- The fixed half of a clamp that holds a seedling's soil plug upright by its sides, then lets it fall straight down.
- Datum: a point on an upright mounting plate, u sideways, v up, w out from the plate.
- Plug: a cone 24 mm across at its foot and 34 at its top, 40 high, weighing 50 g with its plant. Its axis is at u 0, w 35.4, its foot at v 52.
- A moving finger closes from the +u side to u +15 and can press with 29 N near v 85.
- The plate has M3 threads at u -31, v -7 and +15.
- Everything under the plug has to stay clear from u -15 to +15.
- Wet soil. Four needed yearly.

The plug must rest on something yet have nothing beneath it. Its taper solves that. The face stands at u -15, narrower than the plug's top, and is hollowed to the plug's own cone. The hollow begins where the plug is 30 mm across and gets 2.25 mm deep at the top, so the plug hangs by its taper until the finger opens.

That hollow, on a blade that leans out from a foot, suits sintered PA12. It needs no tool for four pieces, and wet soil doesn't harm it.

The blade is 9 mm thick and 26 mm wide where it carries the plug. At 29 N, 40 mm above the narrow section, it sees 1,160 / 351 = 3.3 MPa. It widens toward the plate, where the load also tries to peel it off. The foot is 5 mm thick and reaches to u -38, beyond its two screws, to resist that.

CAD program (FreeCAD, mm):

```python
"""Clamp anvil."""

import FreeCAD as App
import Part
from FreeCAD import Vector

X = Vector(1, 0, 0)
Y = Vector(0, 1, 0)
Z = Vector(0, 0, 1)

TUBE = 19.05
HALF = TUBE / 2
SHEET = 3.04
CLEAR = {2: 2.4, 2.9: 3.4, 3: 3.4, 3.5: 3.5, 4: 4.5, 5: 5.5, 6: 6.6}
MGN12_BLOCK_HEIGHT = 13
REAR_X = 40
FEED_X = REAR_X - TUBE
CONE_X = -40
PLUG_TOP, PLUG_FOOT, PLUG_HEIGHT = 34, 24, 40  # a plug is round, so it fits the clamp however it is turned
FEED_PLATE_X = FEED_X - HALF - MGN12_BLOCK_HEIGHT
CLAMP_GAP = 30
CLAMP_HEIGHT = 94
CLAMP_WIDTH = 26
CLAMP_REACH = FEED_PLATE_X - CONE_X + CLAMP_WIDTH / 2
CLAMP_SEAT = CLAMP_HEIGHT - 2 - PLUG_HEIGHT  # the plug's foot; finger and anvil are hollowed to its cone
ANVIL_FOOT = 5
ANVIL_SCREWS = [(-31, -7), (-31, 15)]
SCREW_D, SCREW_LENGTH = 3, 8


def plug(play=0, height=PLUG_HEIGHT):
    """The soil plug's cone on its foot, wider all round by play."""
    top = PLUG_FOOT + (PLUG_TOP - PLUG_FOOT) * height / PLUG_HEIGHT
    return Part.makeCone(PLUG_FOOT / 2 + play, top / 2 + play, height)


def cradle(x, front):
    cone = plug(height=CLAMP_HEIGHT - CLAMP_SEAT)
    cone.Placement = App.Placement(Vector(x, CLAMP_SEAT, front - CLAMP_WIDTH / 2), App.Rotation(Z, Y))
    return cone


face, out = -CLAMP_GAP / 2, CLAMP_REACH - SHEET

foot = Part.makeBox(face + 38, 34, ANVIL_FOOT, Vector(-38, -13, 0))
foot = foot.makeFillet(2, [e for e in foot.Edges if e.BoundBox.ZLength > ANVIL_FOOT / 2])

blade = [(-13, 0), (21, 0), (45, out - CLAMP_WIDTH), (CLAMP_HEIGHT, out - CLAMP_WIDTH), (CLAMP_HEIGHT, out), (30, out), (-13, 12)]
points = [Vector(face - 9, y, z) for y, z in blade]
web = Part.Face(Part.makePolygon(points + [points[0]])).extrude(X * 9)
web = web.makeFillet(3, [e for e in web.Edges if e.BoundBox.XLength > 4.5])

part = foot.fuse(web).removeSplitter()
part = part.cut(cradle(0, out))
for x, y in ANVIL_SCREWS:
    part = part.cut(Part.makeCylinder(CLEAR[SCREW_D] / 2, SCREW_LENGTH + 1.5, Vector(x, y, ANVIL_FOOT), -Z))

result = part
Part.show(result)
```
